A control box with 230 V inside sits on top of a ceiling fan unit, and this part closes it. Start from the middle of the box's floor. The base has only two walls, along x: 130 over their outer faces, 1 thick, 177 long and 48.3 high. One of them carries the mains inlet, a rocker switch and a speed knob, so people push against it, and it must not give way inward. Capacitors reach 87 to either side of the middle. The unit's top is earthed and has M4 threads at x = ±98, y = ±52. Fingers must be kept out, the outside is wiped with isopropanol, and service staff take the part off now and then. We need 2,000 a year.

The base lacks two sides and a top, so the cover is a hat: top and two end walls folded from one piece of 1 mm galvanised steel, laser cut and powder coated.

It is 180 long outside, which leaves 2 beside each capacitor, and 50 high, 0.7 clear of the base's walls. Flanges 16 wide lie on the unit's top and take four screws through 5 mm holes, whose extra play allows for the bends between them.

The top's other two edges fold down into lips 164 long and 8 deep. They stand 0.4 inside the base's walls, so a wall pushed by a plug or switch leans on a lip instead of bending in. Reliefs of 1.5 at the lips' ends keep the folds from tearing.

With powder under all four screw heads the cover would have no sure earth, and a loose live wire could make the whole cover live. So a ring 10 across around one screw hole in each flange, on the upper face, is masked before coating, and the screw's head joins bare zinc to the earthed top. The head is 8 across and can sit 0.5 off the hole's middle, so it always lands inside the ring. Two screws carry the earth, so that one left loose after service doesn't break it.

CAD program (FreeCAD, mm):

```python
"""Box cover. The origin is in the middle of the top's outer face, 50 above the underside of the box's floor; z points up."""

import FreeCAD as App
import Part
from FreeCAD import Vector

BOX_T = 1
LAP = 20  # height of the boxes that cut the notches
M4_PLAY_HOLE = 5  # where bends lie between the holes
RELIEF = 1.5
BOX_L = 180
BOX_W = 130
BOX_H = 50
BOX_FLANGE = 16
COVER_SCREWS = [(x, y) for x in (-98, 98) for y in (-52, 52)]
COVER_LIP_L, COVER_LIP_H, COVER_PLAY = 164, 8, 0.4  # two lips prop the base's walls from inside


def folded(points, t):
    """The section of a sheet along its middle line."""
    radius = 1.5 * t
    points = [Vector(x, y, 0) for x, y in points]
    ways = [(b - a).normalize() for a, b in zip(points, points[1:])]

    # points of the middle line with their tangents; each square bend has a start, a middle and an end
    line = [(points[0], ways[0])]
    for p, u, v in zip(points[1:-1], ways, ways[1:]):
        centre = p + (v - u) * radius
        middle = centre - (v - u).normalize() * radius
        line += [(p - u * radius, u), (middle, (u + v).normalize()), (p + v * radius, v)]
    line.append((points[-1], ways[-1]))

    left, right = [[p + Vector(-w.y, w.x, 0) * d for p, w in line] for d in (t / 2, -t / 2)]
    edges = [Part.LineSegment(left[i], right[i]).toShape() for i in (0, -1)]
    for side in (left, right):
        edges += [Part.LineSegment(side[i], side[i + 1]).toShape() for i in range(0, len(side), 3)]
        edges += [Part.Arc(*side[i:i + 3]).toShape() for i in range(1, len(side) - 1, 3)]
    return Part.Face(Part.Wire(Part.sortEdges(edges)[0]))


def channel(width, height, t, lip=0):
    """A section with its back on top and its legs down; the lips turn outward, or inward if negative."""
    leg = (width - t) / 2
    half = [(leg, -t / 2), (leg, -height)]
    if lip:
        half[1:] = [(leg, t / 2 - height), (width / 2 + lip, t / 2 - height)]
    return folded([(-x, y) for x, y in reversed(half)] + half, t)


def flat(width, t):
    """Half of what stays flat between two bends."""
    return width / 2 - 2 * t


def holes(points, d):
    return [Part.makeCylinder(d / 2, BOX_H + 2, Vector(x, y, -BOX_H - 1)) for x, y in points]


inside = BOX_W - 2 * (BOX_T + COVER_PLAY)

section = channel(BOX_L, BOX_H, BOX_T, BOX_FLANGE)
section.Placement = App.Placement(Vector(0, -BOX_W / 2, 0), App.Rotation(Vector(1, 0, 0), 90))
cover = section.extrude(Vector(0, BOX_W, 0))

# room for the lips and their bends
notch_l = COVER_LIP_L + 2 * RELIEF
notch_w = BOX_W - 2 * (flat(inside, BOX_T) - BOX_T)
cover = cover.cut([
    Part.makeBox(notch_l, notch_w, LAP, Vector(-notch_l / 2, y - notch_w / 2, -LAP / 2))
    for y in (-BOX_W / 2, BOX_W / 2)
])

# x of the section along y, its y along z
section = channel(inside, COVER_LIP_H, BOX_T)
section.Placement = App.Placement(Vector(-COVER_LIP_L / 2, 0, 0), App.Rotation(Vector(1, 1, 1), 120))
lips = section.extrude(Vector(COVER_LIP_L, 0, 0))
cover = cover.fuse(lips).removeSplitter()

# for earth, a ring 10 across stays free of powder on the flanges' upper faces, around the holes at (-98, -52) and (98, 52)
cover = cover.cut(holes(COVER_SCREWS, M4_PLAY_HOLE))

result = cover
Part.show(result)
```
